We need the right-hand inner wall of a refrigerator chamber. It also carries half of the shelves' load.

Take the cabinet's front face and the ground as datums. The wall's inner face lies 330 mm right of centre. It meets a wrapped sheet, 0.76 thick, whose inner faces are the floor at 474 up, the back at 705 behind the face and the ceiling at 2,005 up. You may lap behind that sheet. Its side edges, and those of the bulkhead named below, stop 1 mm short of the wall's inner face. In front, the wall ends at a trim 28 behind the face, from the floor up to 1,772; above that it ends at a bulkhead 50 behind the face.

Two shelf uprights are riveted to it with 3.2 rivets: 67.5, 108.5, 549.5 and 590.5 behind the face, each at 500, 890, 1,280 and 1,670 up. With full shelves they bring 1,000 N downward, the weight of shelves and uprights included.

Foam supports the outer side. The inside is wiped with ethanol. Yearly need: 2,000.

1,000 N over sixteen rivets is 63 N each on average. In 0.76 mm sheet that gives 63 / (3.2 x 0.76) = 26 MPa of bearing pressure, so thin DC01 steel will do and needs no backing plates. The rivet holes are 3.4.

The wall is a laser blank with three flanges, at rear, floor and ceiling, each 18 deep. They lie behind the wrapped sheet, where they give a strip to spot weld and a closed seam for the foam. The corners are relieved so that the flanges fold without tearing.

The front edge has no flange. It stops at the bulkhead above the door opening, and below 1,772 a flat tongue runs 21 mm further forward to the trim. The tongue starts 1.5 above the floor, clear of the floor flange's bend.

Sheet metal alone does not fully close the chamber against the foam. Beside the bulkhead a slit 1 mm wide and 233 high stays open, the tongue leaves gaps of 1 mm at its upper end and 1.8 mm at its lower end, and each relieved corner at the rear is a hole 2.3 square. Along floor, back and ceiling a groove 1 mm wide remains beside the wrapped sheet, and the spot-welded lap beneath it is not liquid-tight. Unsealed, they would let foam in and ethanol out into the insulation. A front flange would close the slit, but it would add two relieved corners and still need a sealed groove, so I seal all of them instead.

After coating, the slit and the corner holes are covered from behind with aluminium tape 25 wide, before the liner goes into the cabinet and the slit is out of reach. At the slit the tape is folded round the wall's front edge onto its outer side, because the edge alone gives it only 0.76 to stick to. Then all of these gaps and the groove are filled flush from inside with neutral-cure silicone, which cures for a day before the foam is poured.

The wall is coated together with the welded liner, which covers edges and welds for wiping.

The model, in CadQuery:

```python
"""Right liner."""

import cadquery as cq

DEPTH = 755
SKIN = 0.76
WALL = 50
LAP = 22
IN_Y, IN_X, IN_LOW, IN_TOP, LINTEL = 330, WALL - DEPTH, 474, 2005, 1772  # chamber; top of its opening
LINER_EDGE = -28
PILASTER_X = (-88, -570)
PILASTER_Z = 485
PILASTER_L = 1200
WALL_RIVETS = [(x + dx, PILASTER_Z + z) for x in PILASTER_X for dx in (-20.5, 20.5) for z in range(15, PILASTER_L, 390)]
RIVET_HOLE = 3.4

BEND = 1  # inner radius
RELIEF = BEND + SKIN + 0.5
X0, X1 = IN_X - 2 * SKIN, SKIN - WALL
Z0, Z1 = IN_LOW - 2 * SKIN, IN_TOP + 2 * SKIN
BACK = IN_Y + SKIN
LIP = BACK - (LAP - 4)  # free edge of the flanges


def block(x0, x1, y0, y1, z0, z1):
    return cq.Workplane("XY", origin=(x0, y0, z0)).box(x1 - x0, y1 - y0, z1 - z0, centered=False)


# The sheet with its rear flange, short of the corners
side = (
    block(X0, X1, LIP, BACK, Z0 + RELIEF, Z1 - RELIEF)
    .edges("|Z and >Y and <X")
    .fillet(BEND + SKIN)
    .cut(
        block(X0 + SKIN, X1, LIP, IN_Y, Z0 + RELIEF, Z1 - RELIEF)
        .edges("|Z and >Y and <X")
        .fillet(BEND)
    )
)

# The sheet with its low and high flanges
ends = (
    block(X0 + RELIEF, X1, LIP, BACK, Z0, Z1)
    .edges("|X and >Y")
    .fillet(BEND + SKIN)
    .cut(
        block(X0 + RELIEF, X1, LIP, IN_Y, Z0 + SKIN, Z1 - SKIN)
        .edges("|X and >Y")
        .fillet(BEND)
    )
)

# The corners are relieved and lap shut
E0 = X0 + SKIN + 0.4
liner = (
    side.union(ends)
    .union(block(X0, X0 + SKIN, LIP, BACK - RELIEF, Z0, Z1))
    .union(block(E0, X1, LIP, BACK - RELIEF, Z0, Z0 + SKIN))
    .union(block(E0, X1, LIP, BACK - RELIEF, Z1 - SKIN, Z1))
)

# Front edge beside the opening; the slit above it is taped, and all gaps are filled with silicone before foaming
liner = liner.union(block(-WALL, LINER_EDGE, IN_Y, BACK, IN_LOW + 1.5, LINTEL))

# Rivet holes for the pilasters
rivets = (
    cq.Workplane("XZ", origin=(0, IN_Y + 6, 0))
    .pushPoints(WALL_RIVETS)
    .circle(RIVET_HOLE / 2)
    .extrude(12)
)

result = liner.cut(rivets)
```
